A magnet ring must turn with a motor shaft at up to 4,040 rpm, close under a sensor. The hub joins the two. Distances run rearward from the end face of the shaft's rear ball bearing.

- Shaft: ends at −0.2 mm, 24.4 mm bore, four M1.6 threads on a 27.2 mm circle.
- Bearing inner ring: 30 mm bore, 32.3 mm outside. The hub must clamp it forward.
- Fixed lip beside the hub: 34.6 mm bore, from 0 to 1.0 mm. Behind it lies a well of 57.2 mm.
- Magnet ring: 41 mm bore, 56 mm outside, 1.3 mm thick, front face at 2.9 mm. A gauge holds it there while adhesive sets, so a gap must remain for the adhesive.
- A second ring, 34 mm outside, turns separately inside, also from 2.9 mm. Its 27 mm hub starts at 1.9 mm.
- A 17 mm tube passes through.
- The hub must unscrew for service.
- 1,000 a year.

The hub has to step outward between a fixed lip and a second turning hub, in less than 3 mm of height. I turn it from 6061-T6 bar. The spigot and the ring's seat are cut in one chucking, so the ring runs true with the shaft.

The spigot is 24.39 mm across and 1.5 mm long. Its front face reaches out to 31.8 mm and lands on the bearing's inner ring, because the shaft stops short. Four countersunk M1.6 screws through a 1.3 mm web clamp it there, with their heads clear of the inner hub by 0.6 mm.

A 33.8 mm neck passes the fixed lip with 0.4 mm to spare. The disc above it starts at 1.4 mm, again 0.4 mm clear. Its 46 mm seat lies at 2.65 mm, which leaves 0.25 mm for the adhesive. A 40.96 mm rim centres the magnet ring.

Both centring fits are too close for general fine tolerances. At ±0.1 mm on spigot and bore, the spigot could be 0.19 mm too big to enter, or sit 0.21 mm loose. At ±0.15 mm the rim could be 0.11 mm too big for the magnet ring. So I hold the spigot to 24.39 +0/−0.013 mm and the rim to 40.96 +0/−0.025 mm, and I ask the shaft's designer to hold its bore to 24.4 +0.013/−0 mm. The spigot then has 0.010 to 0.036 mm of play.

The model, in OpenSCAD:

```openscad
// Motor encoder hub.

$fn = 180;

PROJECTION = 14.5;  // from the joint's output face, where every _Z starts, to the outer ring of its main bearing
RING_L = 14.5;
FLANGE_T = 3;
HOUSING_L = 23;
COVER_L = 14;
EDGE = 0.5;  // chamfer on the end faces
LEAD = 0.3;  // chamfer at seams, and lead-in of seats and spigots
FINE = 0.2;  // broken edge
GEAR_PLAY = 0.01;
GLUE_PLAY = 0.04;  // on the diameter of bonded seats
CLEAR = 1.8;  // M1.6
SUNK_HEAD = 3.2;  // countersunk, M1.6
SHAFT_BEARING = [30, 37, 4];  // 6706
SHAFT_SEAL = [28, 35, 4];
SPRING_GAP = 1;
CAM_SCREW_ANGLES = [45, 135, 225, 315];
SHAFT_BORE = 24.4;
SHOULDER_D = 31.8;
BEARING_SPAN = 23;  // clear between the two shaft bearings
BOSS_L = 18;
SEAL_STOP_L = 0.8;
WELL_FLOOR = 1;
BEARING_STOP_D = 34.6;
MOTOR_TRACK = [41, 56];
TRACK_T = 1.3;
READ_GAP = 0.3;
SENSOR_H = 0.9;
RING_BOND = 0.25;  // epoxy under the motor's ring: a gauge holds the ring at its reading gap while it sets
HUB_WEB = 1.3;
HUB_WALL = 1;
HUB_SPIGOT = 1.5;
HUB_CLEAR = 0.4;
MOTOR_SEAT_D = 46;
HUB_SCREW_R = 13.6;
ENCODER_T = 1;
BOARD_T = 1.6;
BOARD_UNDER = 6.7;
LINK_GAP = 3.5;
RING_Z = PROJECTION;
FLEX_Z = RING_Z + RING_L;
HOUSING_Z = FLEX_Z + FLANGE_T;
COVER_Z = HOUSING_Z + HOUSING_L;
REAR_Z = COVER_Z + COVER_L;
SHAFT_SEAL_Z = HOUSING_Z - BOSS_L;
SPRING_Z = SHAFT_SEAL_Z + SHAFT_SEAL[2] + SEAL_STOP_L;
FRONT_BEARING_Z = SPRING_Z + SPRING_GAP;
REAR_BEARING_Z = FRONT_BEARING_Z + SHAFT_BEARING[2] + BEARING_SPAN;
MOTOR_HUB_Z = REAR_BEARING_Z + SHAFT_BEARING[2];
BOARD_TOP = REAR_Z - BOARD_UNDER;
BOARD_Z = BOARD_TOP - BOARD_T;
ENCODER_Z = BOARD_Z - LINK_GAP - ENCODER_T;
TRACK_Z = ENCODER_Z - SENSOR_H - READ_GAP - TRACK_T;
eps = 0.01;

function xy(p) = [p[0], p[1]];

function toward(p, q, size) = p + (q - p) * size / norm(q - p);

// The corners of a half section, given as [radius, z] or [radius, z, chamfer].
function chamfered(section) =
    let (n = len(section))
    [for (k = [0 : n - 1])
        let (p = section[k],
             before = xy(section[(k + n - 1) % n]),
             after = xy(section[(k + 1) % n]))
        each len(p) == 3
            ? [toward(xy(p), before, p[2]), toward(xy(p), after, p[2])]
            : [p]];

// Places on a bolt circle.
module holes(r, angles, z) {
    for (a = angles)
        rotate([0, 0, a])
            translate([r, 0, z])
                children();
}

// A 90 degree countersunk hole, down from the origin.
module countersunk(depth, d, head) {
    sink = (head - d) / 2;
    translate([0, 0, -depth - eps])
        cylinder(h = depth + 2 * eps, d = d);
    translate([0, 0, -sink])
        cylinder(h = sink + eps, r1 = d / 2, r2 = head / 2 + eps);
}

TRACK_AT = TRACK_Z - MOTOR_HUB_Z;
DISC_AT = WELL_FLOOR + HUB_CLEAR;
BOND_AT = TRACK_AT - RING_BOND;
HUB_BORE = SHAFT_BORE - 2 * HUB_WALL;
HUB_PILOT_R = (MOTOR_TRACK[0] - GLUE_PLAY) / 2;
RISER_R = BEARING_STOP_D / 2 - HUB_CLEAR;
// Limits on the diameters: spigot 24.39 +0/-0.013, rim 40.96 +0/-0.025
MOTOR_HUB_SECTION = [
    [HUB_BORE / 2, -HUB_SPIGOT],
    [(SHAFT_BORE - GEAR_PLAY) / 2, -HUB_SPIGOT, LEAD],
    [(SHAFT_BORE - GEAR_PLAY) / 2, 0],
    [SHOULDER_D / 2, 0],
    [RISER_R, EDGE],
    [RISER_R, DISC_AT],
    [MOTOR_SEAT_D / 2, DISC_AT, FINE],
    [MOTOR_SEAT_D / 2, BOND_AT],
    [HUB_PILOT_R, BOND_AT],
    [HUB_PILOT_R, TRACK_AT + HUB_WALL, LEAD],
    [HUB_PILOT_R - HUB_WALL, TRACK_AT + HUB_WALL],
    [HUB_PILOT_R - HUB_WALL, TRACK_AT - HUB_CLEAR],
    [RISER_R - HUB_WALL, TRACK_AT - HUB_CLEAR],
    [RISER_R - HUB_WALL, HUB_WEB],
    [HUB_BORE / 2, HUB_WEB]
];

module hub() {
    difference() {
        rotate_extrude()
            polygon(chamfered(MOTOR_HUB_SECTION));
        holes(HUB_SCREW_R, CAM_SCREW_ANGLES, HUB_WEB)
            countersunk(HUB_WEB, CLEAR, SUNK_HEAD);
    }
}

hub();
```
